- Links two joints in the arm of a lifting exoskeleton: the arm's sideways spread, and the turn of the upper arm about its own length.
- Datum: middle of the spread axis; y along it, z up.
- Above: a tongue 28 wide, 34 at its bosses, on two taper rollers 25 × 47 × 15, back to back. Their cups rest at y = ±19.5. The tongue's flanks stop on a flat floor at z = −36.
- Below: a 35 journal in two bushes, 39 outside and 15 long. Washers and a nut, 32 across and 25.7 high, hold it from above. Its stop plate lies against z = −103, on 6 mm dowels at x = ±22, y = 20 and M5 screws at x = ±23, y = −15.
- A clamp on the −y side needs an M10 × 1 stud at x = ±19, z = −60, on left and right arms.
- A 26 mm brake shoe sweeps ±30° at radius 41 on the −y side, just above z = −103.
- A cover needs M4 threads in the outboard side (x = −28 on the left arm, 28 on the right) at y = 12, z = −72 and −88, and one in the +y face at x = 0, z = −64.
- A cap over each bearing needs three M3 threads at radius 27, evenly spaced, one of them straight above the axis.
- Load: 294 N, 830 from the datum.
- Ten a year.

With the arm level, the load bends the journal in its bushes: 294 × 0.745 = 219 N·m. The bushes' middles are 21.5 apart, so each takes 10 kN, or 19 MPa on 35 × 15. Lined bronze bears that, provided both sit in one stiff bore.

So the yoke is one block of 7075-T6, milled, 58 × 56 and 103 deep below the spread axis. Its ears round the bearings are 62 across and stand 31 above the axis, so the blank is at least 62 × 58 × 134. The fork at the top has a gap of 36 and seats of 46.98, bored in line. From its floor a 35.5 bore goes down 26, 0.3 more than the height of nut and washers. A 4 mm lip with an 18 hole carries their pull. Below it the 39 bore for the bushes runs to the end face.

That face has two dowel holes and two M5 threads for the stop plate. A curved recess 10 deep lets the brake shoe pass. Both stud positions are tapped, so one part fits either arm. The stud enters 14, so the thread is 15 deep and its tap drill 17, which leaves a wall of 1 to the nut's bore. A 16 thread with the usual three pitches of run-on would need a drill 19 deep, which breaks 0.14 into that bore. Here the drill runs on only two pitches, so the thread is finished with a bottoming tap. M4 threads on the outside take the cover, and M3 threads round the seats take the bearings' caps.

The part in CadQuery (millimetres):

```python
"""Shoulder yoke. A fork for the spread axis over a bore for the upper arm's turn; here the spread axis lies along y"""

from math import cos, degrees, radians, sin
import cadquery as cq

RANGE = dict(turn=(-30, 30))
GAP = 18
CHEEK = 29
BIG = dict(seat=46.98, lip=42, hub=31, circle=27)  # taper roller bearing 32005 X, 32 kN static: hip, knee, spread
SEAT_FLOOR = 19.5
LEAD = 0.5
HUB_SCREWS = (90, 210, 330)
YOKE_HALF = 28
YOKE_FLOOR = 36
YOKE_SEAT = 62
YOKE_LIP = 66
YOKE_END = 103
TURN_SEAT = 39
INDEX = dict(screws=[(-15, -23), (-15, 23)], dowels=[(20, -22), (20, 22)])  # steel plate under the yoke
BRAKE = dict(stud=10, thread=15.5, lining=26, shoe=7)
TURN_BRAKE = 41
SPREAD_BRAKE = (-19, -60)
FRICTION_RING = 1
CAP_FIXINGS = [(12, -72), (12, -88)]
CAP_SCREW_Z = -(YOKE_SEAT + YOKE_LIP) / 2
PITCH = {2.5: 0.45, 3: 0.5, 4: 0.7, 5: 0.8, 6: 1, 8: 1.25, 10: 1.5, 12: 1.75}


def polar(radius, angle, centre=(0, 0)):
    return centre[0] + radius * cos(radians(angle)), centre[1] + radius * sin(radians(angle))


def arc_slot(plane, radius, middle, half_angle, pin):
    """A slot a little wider than a stop pin, which ends its swing at half_angle each way."""
    wide = pin + 0.6
    half_angle -= degrees((wide - pin) / 2 / radius)
    start, end = middle - half_angle, middle + half_angle
    inner, outer = radius - wide / 2, radius + wide / 2
    return (
        plane.moveTo(*polar(outer, start))
        .threePointArc(polar(outer, middle), polar(outer, end))
        .threePointArc(polar(wide / 2, end + 90, polar(radius, end)), polar(inner, end))
        .threePointArc(polar(inner, middle), polar(inner, start))
        .threePointArc(polar(wide / 2, start - 90, polar(radius, start)), polar(outer, start))
        .close()
    )


def tapped(plane, points, d, depth, pitch=None, run=3):
    """Blind threads; the tap drill runs on three pitches, or as many as run says."""
    pitch = pitch or PITCH[d]
    drill = round(d - pitch + 0.001, 1)
    thread = plane.pushPoints(points).circle(d / 2).extrude(depth)
    return thread.union(plane.pushPoints(points).circle(drill / 2).extrude(depth + run * pitch))


# planes on the outside of the yoke, facing into it
below = cq.Workplane("XY", origin=(0, 0, -YOKE_END))
front = cq.Workplane("ZX", origin=(0, -CHEEK, 0))
back = cq.Workplane("XZ", origin=(0, CHEEK, 0))
side = cq.Workplane("YZ", origin=(-YOKE_HALF, 0, 0))

# the hub runs into the flanks with the cutter's radius
body = (
    cq.Workplane("XZ")
    .circle(BIG["hub"])
    .extrude(CHEEK, both=True)
    .union(cq.Workplane("XY").box(2 * YOKE_HALF, 2 * CHEEK, YOKE_END).translate((0, 0, -YOKE_END / 2)))
    .edges("|Y")
    .edges(cq.selectors.BoxSelector((-YOKE_HALF - 1, -1, -15), (YOKE_HALF + 1, 1, -12)))
    .fillet(12)
)
body = body.cut(
    cq.Workplane("XY").box(80, 2 * GAP, YOKE_FLOOR + 40).translate((0, 0, (40 - YOKE_FLOOR) / 2))
)

# a bearing's cup is pressed in from outside, against a lip
cup_seats = (
    cq.Workplane("XY")
    .polyline([
        (0, GAP),
        (BIG["lip"] / 2, GAP),
        (BIG["lip"] / 2, SEAT_FLOOR),
        (BIG["seat"] / 2, SEAT_FLOOR),
        (BIG["seat"] / 2, CHEEK - LEAD),
        (BIG["seat"] / 2 + LEAD, CHEEK),
        (0, CHEEK),
    ])
    .close()
    .revolve(360, (0, 0, 0), (0, 1, 0))
    .mirror("XZ", union=True)
)
hub_screws = back.pushPoints([polar(BIG["circle"], a) for a in HUB_SCREWS]).circle(3 / 2).extrude(2 * CHEEK)
body = body.cut(cup_seats).cut(hub_screws)

# the bore for the upper arm's turn
turn_bore = (
    cq.Workplane("XZ")
    .polyline([
        (0, -YOKE_FLOOR),
        (35.5 / 2, -YOKE_FLOOR),
        (35.5 / 2, -YOKE_SEAT),
        (18 / 2, -YOKE_SEAT),
        (18 / 2, -YOKE_LIP),
        (TURN_SEAT / 2, -YOKE_LIP),
        (TURN_SEAT / 2, -YOKE_END + LEAD),
        (TURN_SEAT / 2 + LEAD, -YOKE_END),
        (0, -YOKE_END),
    ])
    .close()
    .revolve(360, (0, 0, 0), (0, 1, 0))
)
body = body.cut(turn_bore)

body = body.cut(tapped(below, [(y, x) for x, y in INDEX["screws"]], 5, 13))
body = body.cut(below.pushPoints([(y, x) for x, y in INDEX["dowels"]]).circle(6 / 2).extrude(10))
body = body.cut(tapped(side, CAP_FIXINGS, 4, 7).mirror("YZ", union=True))
body = body.cut(tapped(back, [(0, CAP_SCREW_Z)], 4, 7))
body = body.cut(
    tapped(front, [(SPREAD_BRAKE[1], k * SPREAD_BRAKE[0]) for k in (-1, 1)], BRAKE["stud"], BRAKE["thread"] - 0.5, 1, run=2)
)  # the inboard one takes the brake's stud, 14 deep; the short drill leaves a wall of 1 to the nut's bore
body = body.cut(
    arc_slot(below, TURN_BRAKE, -90, RANGE["turn"][1] + 1, BRAKE["lining"] + 1).extrude(FRICTION_RING + BRAKE["shoe"] + 2)
)  # the shoe of the turn's brake passes here

result = body
```
